- We need the top edge of a sail frame that hangs upright inside a rolling wire cage. The sail is laced to it from below, and should be as large as the room allows.
- Measure from the hub axis (X, zero midway between the hubs; Z up; Y fore and aft).
- It ends in two hub sockets, 8.2 mm bore and 28 mm deep, pointing straight up. Its ends rest at X = ±595, Z = +15. A 3 mm pin along Y crosses each end 8 mm from the tip.
- The frame can swing right round, and the cage flattens under load: stay within 440 mm of the hub axis. The cage narrows toward the hubs, to a radius of 478 mm at X = ±390 and 266 mm at X = ±612.
- Wind: 20 N along Y, taken at the top.
- Weight up here works against the pendulum that keeps the frame upright.
- Quantity: 5 a year, with no special tooling. Sun, sand and salt fog.

Weight high up is the enemy, so this is thin tube: 7075, 8 mm outside with a 1 mm wall, about 100 g for 1.6 m. The sockets suit that diameter.

Taken as a beam between the hubs, 20 N at the top gives 20 × 1,190 / 4 = 5,950 N mm, or 173 MPa in a section of 34.4 mm³. At the roots, 10 N on a 400 mm lever gives 116 MPa. The alloy yields at around 500 MPa.

For sail area I want a broad, flat crown. It runs 30° each way at 900 mm radius, then turns 60° at 290 mm, which brings the tube down vertical at the sockets. A 27 mm straight leg follows. The tube's top is at 418 mm, inside the 440 mm allowed, with room left for lacing.

Two radii keep the rolling simple. The tube is rolled tighter than it ends up, then cross-drilled 3 mm at each end, with the outer edges chamfered.

Bare 7075 pits in salt fog, and a 1 mm wall has little to spare. So the bow is anodised to about 15 µm and sealed once it is bent and drilled, and its bore, which anodising hardly reaches, is coated with corrosion-inhibiting wax. At about 8.02 mm outside it still enters the 8.2 mm sockets.

The part in build123d (millimetres):

```python
"""Upper bow."""

import math
from build123d import *

PIN_D = 3
PIN_FROM_END = 8
TUBE, TUBE_WALL, TUBE_EDGE = 8, 1, 0.3  # before anodising, which follows bending and drilling; the bore is waxed
UPPER_BOW = (414, 0, [(900, -30), (290, -60)], 27)


def both_halves(half):
    """A centre line from end to end, out of its right half."""
    return [edge.rotate(Axis.Z, 180).reversed() for edge in reversed(half)] + half


def bow_half(bow, inset=0):
    """The right half of a bow's centre line in the sail's own plane, or the line that runs inset inside it."""
    height, flat, bends, leg = bow
    point, way = Vector(flat, height - math.copysign(inset, height)), Vector(1, 0)
    edges = [Edge.make_line((0, point.Y), point)] if flat else []
    for radius, angle in bends:
        chord = way.rotate(Axis.Z, angle / 2) * 2 * (radius - inset) * math.sin(math.radians(abs(angle) / 2))
        edges.append(Edge.make_tangent_arc(point, way, point + chord))
        point, way = point + chord, way.rotate(Axis.Z, angle)
    return edges + [Edge.make_line(point, point + way * leg)]


def bow_line(bow):
    return both_halves([edge.rotate(Axis.X, 90) for edge in bow_half(bow)])


bow = UPPER_BOW

line = bow_line(bow)
with BuildPart() as tube:
    with BuildSketch(Plane(line[0] @ 0, x_dir=(line[0] % 0).cross(Vector(0, 1, 0)), z_dir=line[0] % 0)):
        Circle(TUBE / 2)
        Circle(TUBE / 2 - TUBE_WALL, mode=Mode.SUBTRACT)
    sweep(path=Wire(line))
    chamfer([end.outer_wire().edge() for end in tube.faces().filter_by(GeomType.PLANE)], TUBE_EDGE)
    pin = line[-1] @ 1 - (line[-1] % 1) * PIN_FROM_END
    with Locations(Plane.XZ), Locations((-pin.X, pin.Z), (pin.X, pin.Z)):
        Hole(PIN_D / 2, TUBE)

result = tube.part
```
